We need the main case of a right-angle hip gearbox on a wearable frame. Its datum is the apex of the bevel pair, with x along the output and z up to the motor. On z, a motor flange seats at 53 with a spigot 26 mm across and 24.5 long, a 42 mm neck and four M3 screws on a 16 mm radius. On x, in order from the back: a 698 bearing (19 × 6) from -27 to -21, a bevel wheel about 41 mm across, a pressed partition 48 across from 13 to 20, and a ring gear with a 50 mm spigot from 20 to a flange at 46, held by four M4 screws on a 29 mm radius. Walls of the bracket stand at x = -30 and z = -35. The case carries a 1.1 kg motor and about 3 N m of bevel torque; the output's reaction leaves through the ring gear's flange. 80 a year, grease filled.

With the output torque taken elsewhere, alignment matters more than strength. I mill the case from 6061-T6: the outside from front and back, then all the bores of each shaft in one set-up. Stepping down from the mouth through 50, 48, 45 and 19 mm lets every seat on the output axis be cut from one end, so they share a centre line.

The body is 58 mm square with 11 mm chamfers. That leaves 4 mm of wall round the ring gear's seat and metal at the corners for the M4 threads. The back face is at -29, which clears the bracket by 1 mm.

Where nothing seats, weight comes off. An undercut of 53 mm round the bevel wheel leaves 2.5 mm walls, and a groove sunk round the motor flange's seat leaves a 41 mm core that holds the spigot and its screws.

The model, in FreeCAD:

```python
"""Gear housing."""

import math
import FreeCAD as App
import Part
from FreeCAD import Vector

LEAD_IN = 0.5
SEAT = 0.01
BEARINGS = {"698": (8, 19, 6), "6900": (10, 22, 6), "6903": (17, 30, 7), "6805": (25, 37, 7)}
MOTOR_X = 190
CASE_W, CASE_CHAMFER, CASE_TOP, CASE_END = 58, 11, 53, 236
CASE_FILLET = 5  # the cutter's radius
NECK_D = 42
SPIGOT_D = 26
SPIGOT_L = 24.5
FLANGE_SCREW_R = 16
BACK_RELIEF = 16
UNDERCUT_D = 53
UNDERCUT_X = (-17, 11)
NECK_WALL = 2.5
NECK_FLOOR = 29.5
WHEEL_BACK = 21
RING_D = 50
TIE_R = 29
CAVITY_D, PARTITION_D, PARTITION_X, PARTITION_T = 45, 48, 203, 7
BACK_BEARING_X = MOTOR_X - WHEEL_BACK - BEARINGS["698"][2]
INWARD, DOWN = Vector(-1, 0, 0), Vector(0, 0, -1)


def polar(r, degrees):
    return r * math.cos(math.radians(degrees)), r * math.sin(math.radians(degrees))


def holes(part, points, direction, d, depth, sink=0):
    """Holes from a face inward; sink is the diameter of a 90 degree countersink."""
    for p in points:
        part = part.cut(Part.makeCylinder(d / 2, depth, p, direction))
        if sink:
            part = part.cut(Part.makeCone(sink / 2, d / 2, (sink - d) / 2, p, direction))
    return part


def octagon(w, corner, z):
    a, b = w / 2, w / 2 - corner
    points = [(a, -b), (a, b), (b, a), (-b, a), (-a, b), (-a, -b), (-b, -a), (b, -a), (a, -b)]
    return Part.Face(Part.makePolygon([Vector(x, y, z) for x, y in points]))


h, end = CASE_W / 2, CASE_END - MOTOR_X
mouth, top = Vector(end, 0, 0), Vector(0, 0, CASE_TOP)
FLANGE_SCREWS = [Vector(x, y, CASE_TOP) for x, y in (polar(FLANGE_SCREW_R, 45 + 90 * k) for k in range(4))]
TIE_SCREWS = [Vector(end, y, z) for y, z in (polar(TIE_R, 45 + 90 * k) for k in range(4))]

r = CASE_FILLET
arc_start, arc_end = Vector(h + r, -h, h), Vector(h, -h, h + r)
m = r * (1 - math.sqrt(0.5))
arc = Part.Arc(arc_start, Vector(h + m, -h, h + m), arc_end).toShape()
lines = Part.makePolygon([
    arc_end,
    Vector(h, -h, CASE_TOP),
    Vector(-h, -h, CASE_TOP),
    Vector(-h, -h, -h),
    Vector(end, -h, -h),
    Vector(end, -h, h),
    arc_start,
])
part = Part.Face(Part.Wire(lines.Edges + [arc])).extrude(Vector(0, 2 * h, 0))
sides = [e for e in part.Edges if abs(abs(e.CenterOfMass.y) - h) < 1e-3]
part = part.makeChamfer(
    CASE_CHAMFER,
    [e for e in sides if e.CenterOfMass.x < end - 1 and e.CenterOfMass.z < CASE_TOP - 1],
)

# seats of the ring gear, the partition and the back bearing
part = holes(part, [mouth], INWARD, RING_D, CASE_END - PARTITION_X - PARTITION_T, RING_D + 2 * LEAD_IN)
part = holes(part, [mouth], INWARD, PARTITION_D, CASE_END - PARTITION_X)
part = holes(part, [mouth], INWARD, CAVITY_D, end + WHEEL_BACK - 1)
part = holes(part, [mouth], INWARD, BEARINGS["698"][1] - SEAT, CASE_END - BACK_BEARING_X)
part = holes(part, [mouth], INWARD, BACK_RELIEF, CASE_END - BACK_BEARING_X + 0.5)
part = holes(part, TIE_SCREWS, INWARD, 4, 11)
part = holes(part, [top], DOWN, SPIGOT_D, SPIGOT_L + 0.5, SPIGOT_D + 2 * LEAD_IN)
part = holes(part, [top], DOWN, SPIGOT_D - 2, CASE_TOP - 15)
part = holes(part, FLANGE_SCREWS, DOWN, 3, 8)

# lightening: an undercut round the bevel wheel, and a groove round the motor flange's seat
part = holes(part, [Vector(UNDERCUT_X[1], 0, 0)], INWARD, UNDERCUT_D, UNDERCUT_X[1] - UNDERCUT_X[0])
depth = CASE_TOP - NECK_FLOOR
groove = octagon(CASE_W - 2 * NECK_WALL, CASE_CHAMFER - NECK_WALL / 2, NECK_FLOOR).extrude(Vector(0, 0, depth))
groove = groove.makeFillet(4, [e for e in groove.Edges if e.BoundBox.ZLength > depth / 2])
groove = groove.cut(Part.makeCylinder(NECK_D / 2 - 0.5, depth, Vector(0, 0, NECK_FLOOR)))
part = part.cut(groove)

result = part.removeSplitter()
Part.show(result)
```
